This is the upright on the outer side of a powered ankle brace. Datum is the ankle axis, x to the rear, z up, in mm.

- Ankle fork: flat seat 26 wide, from z 21 to 37, with M4 threads at (±6, 31).
- Conduit bracket on the inner face: M5 threads at (0, 148) and (0, 184). Its upper edge is at z 192.
- Shin sling: webbing 50 wide and 1 thick, centred at z 267, looped round the upright near its rear edge.
- Strap bar outside: M3 screws at (0, 238) and (0, 296).
- Amplifier box outside: M3 screws at (0, 93) and (0, 120).
- Return band: 1.6 wire hook at (-19, 197).

At every step the sling loads it with 225 N forward and 60 N inward, and the bracket adds 438 N down and up to 58 N forward. Expect a million steps, with sweat. We need 40 a year.

The main load bends the upright fore and aft, so a flat plate on edge suits it. I mill it from 4 mm 7075-T6 sheet, 26 mm wide like the fork's seat, because a beam-cut edge could crack under repeated load. At the lower bracket screw, the hinge's 283 N x 148 mm on 436 mm³ gives 96 MPa, and about 101 with the axial load. The inward 60 N bends it the weak way: at the bracket's upper edge both directions add up to about 100 MPa.

A 3.5 mm slot lets the sling through and leaves a 6 mm bar behind it to loop round. Square edges would chafe the webbing through over a million steps, so the bar's four long edges are rounded to 1 mm. The cutter runs on round the whole slot and outline with the same radius. The strap bar's screws are tapped into the plate, so they don't stand out toward the leg. The band's hook lies outside the 26 mm width, so it gets a rounded ear that blends into the front edge with large radii.

CAD program (CadQuery, mm):

```python
"""Outer strut, drawn flat: X to the rear, Y up from the ankle axis (the brief's z), thickness along Z."""

import math
import cadquery as cq

CLEAR = {1.6: 2, 2: 2.4, 2.5: 2.9, 3: 3.4, 4: 4.3, 5: 5.3, 6: 6.6, 8: 9, 10: 11}
FORK_SHOULDER = 21
FORK_SCREWS = [(-6, 31), (6, 31)]
PLATE = 4
STRUT_W, STRUT_TOP, STRUT_CORNER = 26, 304, 8
ARM_BOLTS = [(0, 148), (0, 184)]
BAND_EAR, BAND_EAR_R, BAND_EAR_FOOT, BAND_HOLE = (-19, 197), 5, (180, 222), 4
STRAP_Z = 267
STRAP_W = 50
SLING_BAR, SLING_SLOT = 6, 3.5  # the strut's slot, and the bar that it leaves behind it
SLING_BAR_R = 1  # on the bar's long edges, which would chafe the webbing if square
BAR_SPAN = 58
BAR_SCREWS = [(0, STRAP_Z - BAR_SPAN / 2), (0, STRAP_Z + BAR_SPAN / 2)]
BOX_Z = 111
BOX_POSTS = [(0, -18), (0, 9)]


def turned(point, angle):
    """A point turned anticlockwise about the origin."""
    c, s = math.cos(math.radians(angle)), math.sin(math.radians(angle))
    return (point[0] * c - point[1] * s, point[0] * s + point[1] * c)


def tangent(point, centre, radius, side):
    """Where a line from the point touches the circle."""
    gap = math.dist(point, centre)
    x, y = turned(((point[0] - centre[0]) / gap * radius, (point[1] - centre[1]) / gap * radius), side * math.degrees(math.acos(radius / gap)))
    return (centre[0] + x, centre[1] + y)


def outline(corners):
    """A closed outline through corners, each given with its radius."""
    points = [cq.Vector(*corner) for corner, _ in corners]
    sketch = cq.Workplane("XY")
    for i, (_, radius) in enumerate(corners):
        corner = points[i]
        back = (points[i - 1] - corner).normalized()
        ahead = (points[(i + 1) % len(points)] - corner).normalized()
        half_angle = back.getAngle(ahead) / 2
        reach = radius / math.tan(half_angle)
        start, end = corner + back * reach, corner + ahead * reach
        middle = corner + (back + ahead).normalized() * (radius / math.sin(half_angle) - radius)
        sketch = sketch.lineTo(start.x, start.y) if i else sketch.moveTo(start.x, start.y)
        sketch = sketch.threePointArc((middle.x, middle.y), (end.x, end.y))
    return sketch.close()


def strut_outline():
    half, (low, high) = STRUT_W / 2, BAND_EAR_FOOT
    # the ear's two sides meet at a tip, which its radius rounds
    upper = tangent((-half, high), BAND_EAR, BAND_EAR_R, 1)
    lower = tangent((-half, low), BAND_EAR, BAND_EAR_R, -1)
    x, y = (upper[0] + lower[0]) / 2 - BAND_EAR[0], (upper[1] + lower[1]) / 2 - BAND_EAR[1]
    scale = BAND_EAR_R**2 / (x**2 + y**2)
    tip = (BAND_EAR[0] + x * scale, BAND_EAR[1] + y * scale)
    ear = [((-half, high), 20), (tip, BAND_EAR_R), ((-half, low), 10)]
    return outline([((-half, FORK_SHOULDER), 2), ((half, FORK_SHOULDER), 2), ((half, STRUT_TOP), STRUT_CORNER), ((-half, STRUT_TOP), STRUT_CORNER), *ear])


box = True

holes = [(spot, CLEAR[4]) for spot in FORK_SCREWS] + [(spot, CLEAR[5]) for spot in ARM_BOLTS] + [(spot, 3) for spot in BAR_SCREWS] + [(BAND_EAR, BAND_HOLE)]
strut = strut_outline()
for spot, d in holes + [((x, BOX_Z + y), CLEAR[3]) for x, y in BOX_POSTS if box]:
    strut = strut.pushPoints([spot]).circle(d / 2)
strut = (
    strut.pushPoints([(STRUT_W / 2 - SLING_BAR - SLING_SLOT / 2, STRAP_Z)])
    .slot2D(STRAP_W + SLING_SLOT, SLING_SLOT, 90)
    .extrude(PLATE)
)
strut = (
    strut.edges("|Y")
    .filter(lambda edge: edge.Center().x > STRUT_W / 2 - SLING_BAR - SLING_SLOT / 2)
    .fillet(SLING_BAR_R)  # runs on round slot and outline
)

result = strut
```
